- Shuts in the motor of an exoskeleton's hip drive, carries its driver board and draws off the board's heat.
- Datum: the hip axis, z outward.
- **Housing below:** a round rim of radius 38.7, from z 13.5 to 19, with a 1 mm O-ring round it, in a groove from z = 17.1 to 18.4 whose floor has a radius of 38. M2 threads enter it radially at z = 15.45, at -21, 21 and 180 degrees. A plate bars the way below z = 13.5.
- **Rotor inside:** radius 37.7 up to z = 36, then tapering to about 29 at z = 44. Its small hub ends at z = 45.5 and carries a magnet.
- **Driver board outside:** 52 mm across, held by three M2 screws on radius 23.2, at 85, 205 and 325 degrees. A chip under its middle must face the magnet at about 1 mm. A soft heat pad, a ring 36 to 57 mm across and 2 mm thick, lies under its edge.
- An outer drum leaves room up to radius 41, but from about z = 31 to 39 the lip of its cap reaches in to 39.5, and above that the cap slopes in, to about 34 at z = 46. Three pads in it, at 120, 180 and 240 degrees, centre it on this part at radius 39.65.
- Splashes may get past the drum.
- 6,000 a year.

A thin metal cup can seal the motor and spread the board's heat at the same time. I draw it from 0.8 mm 5052-H32, which forms well and conducts heat.

The skirt has an inner radius of 38.8 mm on the housing, 0.1 more than the rim. Higher up it steps in to 38.2, which still clears the rotor by 0.5. It then follows the rotor's taper to a flat top.

A 35 mm hole in the top lets the chip see the magnet. The metal left round it bears the heat pad, and three pierced holes take clinched standoffs for the board. Screwed down, the board squeezes the pad all round, and the two close the hole against splashes.

The mouth has a turned lead-in, 0.4 mm wide at 20 degrees, so that its edge slides over the O-ring without cutting it. It stops 0.15 mm short of the plate below, so the plate can't hold the cup off its screw holes. Three holes of 2.4 mm take the radial screws. They too pass over the O-ring as the cup goes on, and sharp inner edges could nick it. So each hole is countersunk from inside, at 90 degrees and 0.3 mm deep, and its edges are then polished smooth. The free ring reaches out to radius 39 and the countersink to 39.1, so the ring never meets the hole's own edge. The countersinks end at z = 16.95, 0.15 short of the ring's groove.

The screws have 3.5 mm button heads, which clear the plate by 0.2. A 4 mm pan head would reach down to z = 13.45, which is 0.05 into it.

The model, in FreeCAD:

```python
"""Motor cover."""

import math
import FreeCAD as App
import Part
from FreeCAD import Vector

SKIRT_SCREWS = (180,)
PRESS_FIT = 0.02
BASE_Z = (13.5, 19)
CAN_T, CAN_BORE, CAN_CONE, CAN_BEND_R, CAN_HOLE = 0.8, (38.2, 38.8), ((38.2, 36.6), (28.7, 45.5)), 3, 35  # motor cover, a drawn cup: radii round the rotor and on the housing; its cone's ends, inside
CAN_SCREWS, CAN_SCREW_Z, CAN_GAP = (-21, 21), 15.45, 0.15  # its mouth stops short of the plate below
CAN_LEAD = (0.4, 20)  # the mouth's lead-in for the O-ring: width and angle
CAN_SCREW_HOLE = (2.4, 0.3)  # diameter, and depth of the countersink inside, which is polished: the O-ring slides over it
DRIVER_SCREW_R = 23.2
DRIVER_SCREWS = (85, 205, 325)
STANDOFF = (4, 1.6, 5, 0.3)  # clinched in the cover: diameter, height, and its head's; the board lies on three, and so squeezes the heat pad by a fifth


def sin(degrees):
    return math.sin(math.radians(degrees))


def cos(degrees):
    return math.cos(math.radians(degrees))


def tan(degrees):
    return math.tan(math.radians(degrees))


def polar(radius, degrees):
    return radius * cos(degrees), radius * sin(degrees)


def rounded_outline(corners):
    """A face through (x, z) or (x, z, corner radius)."""
    points = [Vector(c[0], 0, c[1]) for c in corners]
    edges, ends = [], []
    for before, at, after, corner in zip(points[-1:] + points[:-1], points, points[1:] + points[:1], corners):
        radius = corner[2] if len(corner) > 2 else 0
        back, on = (before - at).normalize(), (after - at).normalize()
        half = math.degrees(back.getAngle(on)) / 2
        middle = at + (back + on).normalize() * (radius / sin(half) - radius)
        ends.append((at + back * (radius / tan(half)), middle, at + on * (radius / tan(half)), radius))
    for (start, middle, end, radius), following in zip(ends, ends[1:] + ends[:1]):
        if radius:
            edges.append(Part.Arc(start, middle, end).toShape())
        if (following[0] - end).Length > 1e-6:
            edges.append(Part.LineSegment(end, following[0]).toShape())
    return Part.Face(Part.Wire(edges))


def disc(diameter, z):
    return Part.makeCylinder(diameter / 2, z[1] - z[0], Vector(0, 0, z[0]))


CAN_R, CAN_TOP = CAN_BORE[1] + CAN_T, CAN_CONE[1][1] + CAN_T


def can_screw_frame(angle):
    turn = App.Placement(Vector(0, 0, 0), App.Rotation(Vector(0, 0, 1), angle))
    return turn * App.Placement(Vector(CAN_R, 0, CAN_SCREW_Z), App.Rotation(Vector(0, 1, 0), 90))


DRIVER_HOLES = [polar(DRIVER_SCREW_R, a) for a in DRIVER_SCREWS]
CAN_MOUTH = [(CAN_BORE[1] + CAN_LEAD[0], BASE_Z[0] + CAN_GAP), (CAN_BORE[1], BASE_Z[0] + CAN_GAP + CAN_LEAD[0] / tan(CAN_LEAD[1]))]


def can_body(thick, mouth=CAN_MOUTH[0][1]):
    """What lies within the cup's inner face, or that far outside it."""
    (waist, skirt), ((_, low), (crown, top)), step = CAN_BORE, CAN_CONE, (BASE_Z[1] + 1, BASE_Z[1] + 4)
    ease, slope = (math.degrees(math.atan2(*run)) for run in ((skirt - waist, step[1] - step[0]), (waist - crown, top - low)))
    corners = [(0, mouth), (skirt + thick, mouth), (skirt + thick, step[0] + thick * tan(ease / 2), CAN_BEND_R + thick), (waist + thick, step[1] + thick * tan(ease / 2), 2 * CAN_BEND_R - thick),
               (waist + thick, low + thick * tan(slope / 2), CAN_BEND_R + thick), (crown + thick * tan(45 - slope / 2), top + thick, CAN_BEND_R + thick), (0, top + thick)]
    return rounded_outline(corners).revolve(Vector(0, 0, 0), Vector(0, 0, 1), 360)


def can_holes():
    """Frame on the outside, and diameter: for the parts under the driver board, the standoffs and the screws."""
    top = [((0, 0), CAN_HOLE)] + [(at, STANDOFF[0] - 2 * PRESS_FIT) for at in DRIVER_HOLES]
    return [(App.Placement(Vector(*at, CAN_TOP), App.Rotation()), d) for at, d in top] + [(can_screw_frame(a), CAN_SCREW_HOLE[0]) for a in CAN_SCREWS + SKIRT_SCREWS]


def screw_sink():
    """The countersink on the inside of a screw's hole, in the screw's frame."""
    radius, deep = CAN_SCREW_HOLE[0] / 2, CAN_SCREW_HOLE[1]
    return Part.makeCone(radius + 2 * deep, radius - deep, 3 * deep, Vector(0, 0, -CAN_T - deep))


cover = can_body(CAN_T).cut(can_body(0))
(mouth_r, mouth_z), (bore_r, bore_z) = CAN_MOUTH
cover = cover.cut(Part.makeCone(mouth_r, bore_r, bore_z - mouth_z, Vector(0, 0, mouth_z)))
for frame, d in can_holes():
    cover = cover.cut(disc(d, (-2, 1)).transformed(frame.toMatrix()))
for a in CAN_SCREWS + SKIRT_SCREWS:
    cover = cover.cut(screw_sink().transformed(can_screw_frame(a).toMatrix()))

result = cover
Part.show(result)
```
